This cap closes one cheek of a pet ball's frame and passes the motor's torque, up to 22 mN m, into that frame. It shows a paw and must lie flush.

Measured along the axle from the ball's centre, the frame offers a 20.5 mm round pocket with its floor at 20 mm. Four windows go through the floor, 4.3 mm wide, from radius 8.45 to 10.25, at 50, 120, 240 and 310 degrees from the tail. The cheek's inner face lies at 18.8 mm behind the first and last, and at 18.9 behind the others.

The motor's coupler ends in a hexagon, 6 mm across flats, from 17.4 to 21 mm. Round it turns a drum journal with a 9.6 mm bore, open from 17.2 to 21 mm, which you must not touch. For charging, the frame is sprung off the drum by hand with this cap in it, and the journal passes out and in across the cheek's inner face, on the side away from the tail. The frame's skin is an ellipsoid: half axes 30.5 toward the tail, 23.6 along the axle, 25.7 across, centred 1.8 mm tailward. Indoor use, 200,000 a year.

Torque comes in at a hexagon and leaves at the frame's windows, so one moulded piece does both. I choose polypropylene because its hooks bend without cracking.

Four hooks, 4 mm wide and 0.75 mm thick, snap behind the cheek with 0.15 mm of play. Slots beside them run up to the dome, so each bends over its whole length. They also key the cap: 22 mN m at 10 mm radius is 2.2 N between them. Their uneven spacing settles which way up the paw sits.

The socket is 9 mm outside, which leaves nearly 0.3 mm all round inside the turning journal. It is 6.2 mm across flats where the hexagon ends and opens slightly toward its chamfered mouth, for draft.

The dome is cut from the frame's ellipsoid with a 1.1 mm wall. The paw's outline is sunk 0.35 mm, formed by the cavity, so it needs no printing.

CAD program (build123d, mm):

```python
"""Paw cap."""

import math
from build123d import *

DRAFT = 0.6
JOURNAL_END = 21
LEAD_IN = 0.3
HEX_AF = 6
HEX_PLAY = 0.2
HOOK_WIDTH, HOOK_PLAY = 4, 0.15
SKIN_LONG, SKIN_WIDE, SKIN_R, SKIN_SHIFT = 30.5, 25.7, 23.6, 1.8
CHEEK_INSIDE, CHEEK_FLOOR = 18.8, 20
SLIDE_ANGLE = 135
CAP_R = 10.1
RELIEF = 0.35
CAP_WALL = 1.1
CAP_HOOK_ANGLES = (50, 120, 240, 310)  # clear of the journal's way in; uneven, so that they clock the cap
CAP_HOOK_THICK, CAP_BARB, CAP_BARB_LAND, CAP_HOOK_TIP, HOOK_SLOT = 0.75, 0.5, 18.45, 17.9, 1
SOCKET_D = 9
SOCKET_MOUTH = 17.6
TOES = ((-1.4, 4.2), (-3.4, 1.5))  # and their mirror images
TOE_SIZE, PAW_BORDER = (1.45, 1.15), 0.65
PAD_APEX, PAD_BACK, PAD_HALF, PAD_NOSE_R, PAD_HEEL_R = -5.3, 4.3, 4.9, 3.3, 1.1  # a triangle with round corners
LOW = (Align.CENTER, Align.CENTER, Align.MIN)
SLOPE = math.tan(math.radians(DRAFT))


def polar(r, degrees):
    return r * math.cos(math.radians(degrees)), r * math.sin(math.radians(degrees))


def skin(inset=0.0):
    """The ellipsoid that the frame and this cap are cut from."""
    with BuildPart() as ball:
        Sphere(1, rotation=(90, 0, 180))
    return Pos(SKIN_SHIFT, 0, 0) * scale(ball.part, (SKIN_LONG - inset, SKIN_WIDE - inset, SKIN_R - inset), about=(0, 0, 0), mode=Mode.PRIVATE)


def cheek_inside(x, y):
    along = polar(1, SLIDE_ANGLE)
    return CHEEK_INSIDE + SLOPE * (x * along[0] + abs(y) * along[1])


def hook_fields(inner_r, outer_r, width):
    """Patches of a ring, at the cap's hooks."""
    with BuildSketch() as fields:
        for angle in CAP_HOOK_ANGLES:
            with Locations(Rot(0, 0, angle) * Pos(CAP_R, 0)):
                Rectangle(CAP_R, width)
        Circle(outer_r, mode=Mode.INTERSECT)
        Circle(inner_r, mode=Mode.SUBTRACT)
    return fields.sketch


def cap(skirt_end, wall, relief, play):
    """A cap flush with the frame: dome, skirt and four snap hooks, with play behind their barbs. relief is sunk into its face."""
    with BuildPart() as engraving:
        with BuildSketch(Plane.XY.offset(CHEEK_FLOOR)):
            add(relief)
        extrude(amount=SKIN_R)
        add(skin(RELIEF), mode=Mode.SUBTRACT)
    with BuildPart() as hollow:
        with BuildSketch(Plane.XY.offset(CAP_HOOK_TIP - 1)):
            Circle(CAP_R - CAP_HOOK_THICK)
            add(hook_fields(CAP_R - 2, CAP_R + 1, HOOK_WIDTH + 2 * HOOK_SLOT) - hook_fields(CAP_R - 3, CAP_R + 2, HOOK_WIDTH))
        extrude(amount=SKIN_R)
        add(skin(wall), mode=Mode.INTERSECT)
    with BuildPart() as piece:
        with Locations((0, 0, skirt_end)):
            Cylinder(CAP_R, SKIN_R, align=LOW)
        add(skin(), mode=Mode.INTERSECT)
        for angle in CAP_HOOK_ANGLES:
            add(cap_hook(angle, skirt_end, play))
        add([hollow.part, engraving.part], mode=Mode.SUBTRACT)
    return piece.part


def cap_hook(angle, root, play):
    catch = cheek_inside(*polar(CAP_R, angle)) - play
    inner, barb = CAP_R - CAP_HOOK_THICK, CAP_R + CAP_BARB
    with BuildPart() as hook:
        with BuildSketch(Plane.XZ):
            Polygon((inner, CAP_HOOK_TIP), (CAP_R - 0.05, CAP_HOOK_TIP), (barb, CAP_BARB_LAND), (barb, catch), (CAP_R, catch), (CAP_R, root), (inner, root), align=None)
        revolve(axis=Axis.Z)
        with Locations(Rot(0, 0, angle) * Pos(CAP_R, 0, 0)):
            Box(CAP_R, HOOK_WIDTH, SKIN_R, align=LOW, mode=Mode.INTERSECT)
    return hook.part


def paw(more):
    """Four toes and the pad, grown by more."""
    with BuildSketch() as marks:
        Polygon((PAD_APEX, 0), (PAD_BACK, -PAD_HALF), (PAD_BACK, PAD_HALF), align=None)
        fillet(marks.vertices().group_by(Axis.X)[-1], PAD_HEEL_R)
        fillet(marks.vertices().group_by(Axis.X)[0], PAD_NOSE_R)
        if more:
            offset(amount=more)
            Circle(PAD_BACK - 0.5)  # no slivers stay between toes and pad
        with Locations(*[(x, way * y) for x, y in TOES for way in (1, -1)]):
            Ellipse(TOE_SIZE[0] + more, TOE_SIZE[1] + more)
    return marks.sketch


with BuildPart() as piece:
    add(cap(CHEEK_FLOOR, CAP_WALL, paw(PAW_BORDER) - paw(0), HOOK_PLAY))
    with BuildPart(mode=Mode.PRIVATE) as socket:  # takes the coupler's hexagon
        with Locations((0, 0, SOCKET_MOUTH)):
            Cone(SOCKET_D / 2, SOCKET_D / 2 + SLOPE * SKIN_R, SKIN_R, align=LOW)
        with BuildSketch(Plane.XY.offset(SOCKET_MOUTH)):
            RegularPolygon((HEX_AF + HEX_PLAY) / 2 + SLOPE * (JOURNAL_END - SOCKET_MOUTH), 6, major_radius=False)
        extrude(amount=SKIN_R, taper=DRAFT, mode=Mode.SUBTRACT)
        chamfer(socket.edges().group_by(Axis.Z)[0], LEAD_IN)
        add(skin(CAP_WALL - 0.3), mode=Mode.INTERSECT)
    add(socket.part)

result = piece.part
```
